A vacuum chamber is driven by magnets through its bottom wall. This part is that wall.

- It closes an 80 mm bore in a flat aluminium hub face 130 mm across. An O-ring, 86 × 3, lies in the hub's groove.
- Four M5 threads in the hub on a 58 mm radius, at 30°, 150°, 210° and 330°. The same screws hold the motor's mount underneath.
- Magnet discs 70 mm across turn together at 1,650 rpm above and below it, with 2 mm of air on each side. Their pull falls quickly as they move apart.
- Load: 1 bar from below, vacuum above.
- Water and ethanol vapour above.
- 300 a year.

The wall must hold 1 bar yet stay thin, since each millimetre comes off the magnets' pull. It must also be non-magnetic and a poor conductor, or the turning magnets waste power in it. That rules out plain steel and speaks against aluminium; I choose 304 stainless.

The plate is 3 mm thick. Air pressure presses it against the hub round the 80 mm bore, and the stress is 1.24 × 0.101 × (40/3)² = 22 MPa. It bows by under 0.04 mm, nothing against 2 mm of air, and stays flat on its O-ring.

The groove is in the hub, so this part needs no machining: a laser-cut disc, 132 mm across, with four 5.5 mm clearance holes. Tumbling takes off the burr, which would otherwise hold it off the sealing face.

CAD program (CadQuery, mm):

```python
"""Closure plate."""

import math

import cadquery as cq

HUB_R = 65
CLOSURE_T = 3


def polar(r, *angles):
    return [
        (r * math.cos(math.radians(a)), r * math.sin(math.radians(a)))
        for a in angles
    ]


CLOSURE_SCREWS = polar(58, 30, 150, 210, 330)

plate = (
    cq.Workplane("XY")
    .circle(HUB_R + 1)
    .extrude(CLOSURE_T)
    .faces(">Z")
    .workplane(origin=(0, 0, CLOSURE_T))
    .pushPoints(CLOSURE_SCREWS)
    .hole(5.5)
)

result = plate
```
